This link joins the shoulder and elbow of a robot arm, whose axes are parallel and 840 mm apart. Origin: the shoulder axis, in the plane where both reducers bolt on; x forward, z toward the elbow.

- Shoulder reducer: flange 232, spigot 180 × 38 long, sixteen M8 on 214.
- Elbow reducer: flange 190, spigot 150 × 14 long, sixteen M6 on 177.
- A rubber stop on a 30 mm bush with an M10 screw at x -6, z 164.
- A hardened stop pin, 20 × 60, at x -52, z 729, standing 18 out of the plane on the reducers' side.
- A cable bundle, 23 across, runs protected from joint to joint, entering and leaving on the side away from the reducers.
- On that side too: a cable bracket near each joint, on two M5 16 apart, at x -10, z 60 and 780; an M5 earth screw at x 28, z 104; an M8 grease plug for each reducer, at x 50, z -20 and at x 40, z 860.
- On the reducers' side, two pairs of M8 for equipment: at x -136, z 305 and 360, and at x -141, z 520 and 575. An M8 screw plug there closes a hole into the hollow, at x -52, z 147.
- Peak torque 3,200 N m at the shoulder and 1,500 at the elbow. Beyond the elbow hang 97 kg, 138 mm to the reducers' side.
- The link is swung fast, so it should be light.
- 3,000 a year.

The load bends the link and, hanging to one side, twists it too. A closed box resists both for little mass, and its hollow protects the cables. I cast it in A356 in a sand mould with a core.

The box is 68 deep with 10 mm walls, and about 187 wide near the upper window. There 3,200 N m gives roughly 18 MPa, so stiffness and casting set the wall, not strength.

Two openings of 60 × 104 in the outer face do double duty: the core rests in them, and the harness goes in and out. Cover pads surround them.

The core stops short of the hubs, which leaves solid metal for the reducers' screws. Threads in aluminium are made deep, 19 mm for M8 and 14.5 for M6. The M8 for equipment get only 11, as pad and wall together are 16 thick there. The spigot bores and seats are machined from one side, which keeps the two axes parallel. The stop pin is pressed 40 mm into its own boss.

The part in CadQuery (millimetres):

```python
"""Lower arm. The reducers bolt on in the plane y = -138: the origin lies on the shoulder axis, 138 mm from that plane on the reducers' side."""

import math
import cadquery as cq

LOWER_ARM = 840
RANGE = {"J1": (-170, 170), "J2": (-100, 160), "J3": (-220, 90), "J4": (-200, 200), "J5": (-140, 140), "J6": (-270, 270)}
PITCH = {3: 0.5, 4: 0.7, 5: 0.8, 6: 1, 8: 1.25, 10: 1.5, 12: 1.75}
LEAD = 0.5  # lead-in chamfer
PILOT_PLAY = 0.04
CENTRE = [(0, 0)]


def facing_y(y, way=1, x=0, z=0):
    """A face across y; its own x and y run along x and z (x turned round if it looks left)."""
    return cq.Workplane(cq.Plane((x, y, z), (-way, 0, 0), (0, way, 0)))


def facing_z(z, way=1, x=0, y=0):
    """A level face; its own x and y run along x and y (y turned round if it looks down)."""
    return cq.Workplane(cq.Plane((x, y, z), (1, 0, 0), (0, 0, way)))


def polar(r, angle):
    return r * math.cos(math.radians(angle)), r * math.sin(math.radians(angle))


def ring_of(count, circle, first=0):
    return [polar(circle / 2, first + 360 * k / count) for k in range(count)]


def both_sides(spots):
    return [(side * x, y) for x, y in spots for side in (1, -1)]


def from_behind(spots):
    return [(-x, y) for x, y in spots]


def oblong(x0, x1, y0, y1):
    return [(x0, y0), (x1, y0), (x1, y1), (x0, y1)]


def prism(face, points, height, radius=0, taper=0):
    sketch = cq.Sketch().polygon([*points, points[0]])
    if radius:
        sketch = sketch.vertices().fillet(radius)
    return face.placeSketch(sketch).extrude(height, taper=taper)


def rods(face, spots, d, z0, z1):
    return face.workplane(offset=z0).pushPoints(spots).circle(d / 2).extrude(z1 - z0)


def spun(profile, face, spots=CENTRE, blend=0):
    """Revolves a profile of (diameter, height) about the face's normal at each spot."""
    solid = cq.Workplane("XZ").polyline([(d / 2, z) for d, z in profile]).close().revolve(360, (0, 0, 0), (0, 1, 0))
    if blend:
        solid = solid.edges("%CIRCLE").fillet(blend)
    return face.pushPoints(spots).eachpoint(lambda spot: solid.val().moved(spot), True)


def seat(face, d, depth, spots=CENTRE, lead=LEAD):
    return spun([(0, 0), (d + 2 * lead, 0), (d, -lead), (d, -depth), (0, -depth)], face, spots)


def reamed(face, spots, d, depth):
    return rods(face, spots, d, 0, -depth)


def sunk(face, spots, d, depth):
    return rods(face, spots, d, 0, -depth)


def tapped(face, spots, d, depth):
    core, end = d - PITCH[d], -depth - 2 * PITCH[d]
    return spun([(0, 0), (d, 0), (d, -depth), (core, -depth), (core, end), (0, end)], face, spots)


J2_REDUCER = {"flange": 232, "nose": 180, "case_circle": 214, "case_count": 16, "case_screw": 8, "longer": 24}
J3_REDUCER = {"flange": 190, "nose": 150, "case_circle": 177, "case_count": 16, "case_screw": 6, "longer": 0}
FLANGE_END = -62
CARRIER_Y = -76
ARM_SEAT_Y = CARRIER_Y + FLANGE_END
TIE_SCREWS = [(-8, 0), (8, 0)]
STOP_D, STOP_SUNK = 30, 8  # a bumper's bush, and how deep it sits in its casting
STOP_PIN, STOP_GRIP = (20, 60), 0.03


def stop_holes(face):
    return [seat(face, STOP_D + PILOT_PLAY, STOP_SUNK), tapped(face.workplane(offset=-STOP_SUNK), CENTRE, 10, 20)]


def pin_hole(face, pin, depth):
    return reamed(face, CENTRE, pin[0] - STOP_GRIP, depth)


def case_screws(reducer):
    return ring_of(reducer["case_count"], reducer["case_circle"], 180 / reducer["case_count"])


STOP_CIRCLE = 164
ARM_HUBS = (121, 100)  # radii at J2 and J3
ARM_FRONT = [(62, 185), (32, 315), (16, 440), (17, 560), (38, 680)]  # x, z between the hubs
ARM_BACK = [(-150, 200), (-168, 340), (-174, 480), (-164, 610), (-138, 730)]
ARM_LEAVES = {"front": (20, -27), "back": (172, 158)}  # where each edge leaves the two hubs, in degrees
ARM_CROWN = [(0, 12), (4, 5.5), (11, 2), (22, 0.5)]  # depth below each face, and how far the outline stands back there
ARM_INNER_Y, ARM_OUTER_Y, ARM_WALL = -140, -208, 10
ARM_WINDOWS = [(-52, 235), (-68, 600)]  # where the harness enters and leaves
ARM_COVER_Y = ARM_OUTER_Y - 3
ARM_COVER_SCREWS = both_sides([(40, 50), (40, -50)])
ARM_PADS = [((-136, 305), (-136, 360)), ((-141, 520), (-141, 575))]  # equipment faces
BUMPER_AT = polar(STOP_CIRCLE, 92)
J2_STOP = facing_y(ARM_SEAT_Y, 1, *BUMPER_AT)
J3_STOP_CIRCLE = 122
J3_PIN_AT = polar(J3_STOP_CIRCLE, 180 - sum(RANGE["J3"]) / 2)  # the elbow's bumper meets this pin 9 degrees past each of J3's limits
J3_PIN, J3_PIN_IN = facing_y(ARM_INNER_Y, 1, J3_PIN_AT[0], LOWER_ARM + J3_PIN_AT[1]), 40
J3_PIN_HOLE = pin_hole(J3_PIN, STOP_PIN, J3_PIN_IN)
ARM_PAD_PLUG = facing_y(ARM_INNER_Y, 1, -52, 147)
ARM_TIES = [(-10, 60), (-10, LOWER_ARM - 60)]
ARM_GATE_Y, ARM_GATE_Z = (ARM_INNER_Y + ARM_OUTER_Y) / 2, -ARM_HUBS[0] - 0.3
ARM_GATE = facing_z(ARM_GATE_Z, -1, 0, ARM_GATE_Y)  # the flat where the gate is dressed off
ARM_PLUGS = [(50, -20), (40, LOWER_ARM + 20)]
ARM_EARTH = facing_y(ARM_COVER_Y, -1, 28, 104)


def hub_holes(reducer, z):
    face = facing_y(ARM_SEAT_Y, 1, 0, z)
    screw = reducer["case_screw"]
    return [seat(face, reducer["nose"] + PILOT_PLAY, 16 + reducer["longer"]), tapped(face, case_screws(reducer), screw, 2.25 * screw + 1)]


ARM_HOLES = [
    *hub_holes(J2_REDUCER, 0),
    *hub_holes(J3_REDUCER, LOWER_ARM),
    *stop_holes(J2_STOP),
    J3_PIN_HOLE,
    sunk(ARM_PAD_PLUG.workplane(offset=3), CENTRE, 16, 3),
    tapped(ARM_PAD_PLUG, CENTRE, 8, ARM_WALL),
    tapped(facing_y(ARM_INNER_Y + 6), from_behind([spot for pair in ARM_PADS for spot in pair]), 8, 11),
    tapped(facing_y(ARM_COVER_Y, -1), [(x + u, z + v) for x, z in ARM_WINDOWS for u, v in ARM_COVER_SCREWS], 5, 13),
    tapped(facing_y(ARM_COVER_Y, -1), ARM_PLUGS, 8, 15),
    tapped(facing_y(ARM_COVER_Y, -1), [(x + u, z + v) for x, z in ARM_TIES for u, v in TIE_SCREWS], 5, 9),
    tapped(ARM_EARTH, CENTRE, 5, 11),
]


def arm_outline(y, inset):
    """Two hubs, joined by a hollow front and a bowed back."""
    low, high = (r - inset for r in ARM_HUBS)
    edges = []
    for (start, end), points, side in ((ARM_LEAVES["front"], ARM_FRONT, 1), (ARM_LEAVES["back"], ARM_BACK, -1)):
        x_end, z_end = polar(high, end)
        through = [polar(low, start), *((x - side * inset, z) for x, z in points), (x_end, LOWER_ARM + z_end)]
        edges.append((through, [polar(1, angle + side * 90) for angle in (start, end)]))
    (front, front_tangents), (back, back_tangents) = edges
    return (
        facing_y(y, -1)
        .spline(front, tangents=front_tangents)
        .threePointArc((0, LOWER_ARM + high), back[-1])
        .spline(back, tangents=back_tangents)
        .moveTo(*back[0])
        .threePointArc((0, -low), front[0])
        .wire()
        .val()
    )


def arm_outlines(wall):
    inner = [arm_outline(ARM_INNER_Y - wall - depth * (1 - wall / 34), wall + back) for depth, back in ARM_CROWN]
    outer = [arm_outline(ARM_OUTER_Y + wall + depth * (1 - wall / 34), wall + back) for depth, back in ARM_CROWN]
    return [*inner, arm_outline((ARM_INNER_Y + ARM_OUTER_Y) / 2, wall), *outer[::-1]]


inner, outer = facing_y(ARM_INNER_Y, -1), facing_y(ARM_OUTER_Y, -1)
thickness, proud = ARM_INNER_Y - ARM_OUTER_Y, ARM_INNER_Y - ARM_SEAT_Y

hollow = (
    cq.Workplane(obj=cq.Solid.makeLoft(arm_outlines(ARM_WALL)))
    .cut(rods(inner, CENTRE, 2 * ARM_HUBS[0] - 4, 0, thickness))
    .cut(rods(inner, [(0, LOWER_ARM)], 2 * ARM_HUBS[1] - 4, 0, thickness))
)
arm = cq.Workplane(obj=cq.Solid.makeLoft(arm_outlines(0))).cut(hollow)

for reducer, z in ((J2_REDUCER, 0), (J3_REDUCER, LOWER_ARM)):
    nose = reducer["nose"]
    pocket = [(0, -20), (nose - 8, -20), (nose - 12, thickness - 12), (0, thickness - 12)]
    arm = arm.union(rods(inner, [(0, z)], reducer["flange"] + 2, proud, 10))
    arm = arm.cut(spun(pocket, inner, [(0, z)], blend=8))

arm = arm.union(prism(facing_y(ARM_GATE_Y), oblong(-16, 16, ARM_GATE_Z - 2, -100), 14, taper=2))
arm = arm.cut(prism(ARM_GATE, oblong(-30, 30, -30, 30), 10))

arm = arm.union(rods(inner, [BUMPER_AT], 54, proud, 4))
arm = arm.union(spun([(0, -1.5), (54, -1.5), (80, 1), (0, 1)], inner, [BUMPER_AT]))  # the seat blends into the face
arm = arm.union(spun([(0, 0), (48, 0), (44, 14), (26, 32), (0, 32)], inner, [BUMPER_AT]))
arm = arm.union(rods(J3_PIN, CENTRE, 42, -4, 4 - thickness))

# round the plug
arm = arm.union(
    inner.workplane(offset=2)
    .polyline([(-36, 160), (-64, 166), (-68, 136), (-40, 128)])
    .close()
    .extrude(-5)
    .edges("|Y")
    .fillet(9)
    .faces(">Y")
    .edges()
    .fillet(2)
)

for low, high in ARM_PADS:
    arm = arm.union(prism(facing_y(ARM_INNER_Y - 5), oblong(-low[0] - 13, -low[0] + 13, low[1] - 14, high[1] + 14), 11, 10, 3))

for x, z in ARM_WINDOWS:
    arm = arm.union(prism(outer.workplane(offset=-4), oblong(x - 50, x + 50, z - 62, z + 62), 7, 10))
    arm = arm.cut(prism(outer.workplane(offset=-15), oblong(x - 30, x + 30, z - 52, z + 52), 30, 20))

arm = arm.union(rods(outer, ARM_TIES, 34, -4, 3))
arm = arm.union(rods(outer, ARM_PLUGS, 34, -4, 3))
arm = arm.union(rods(ARM_EARTH, CENTRE, 18, -7, 0))

for holes in ARM_HOLES:
    arm = arm.cut(holes)

result = arm
```
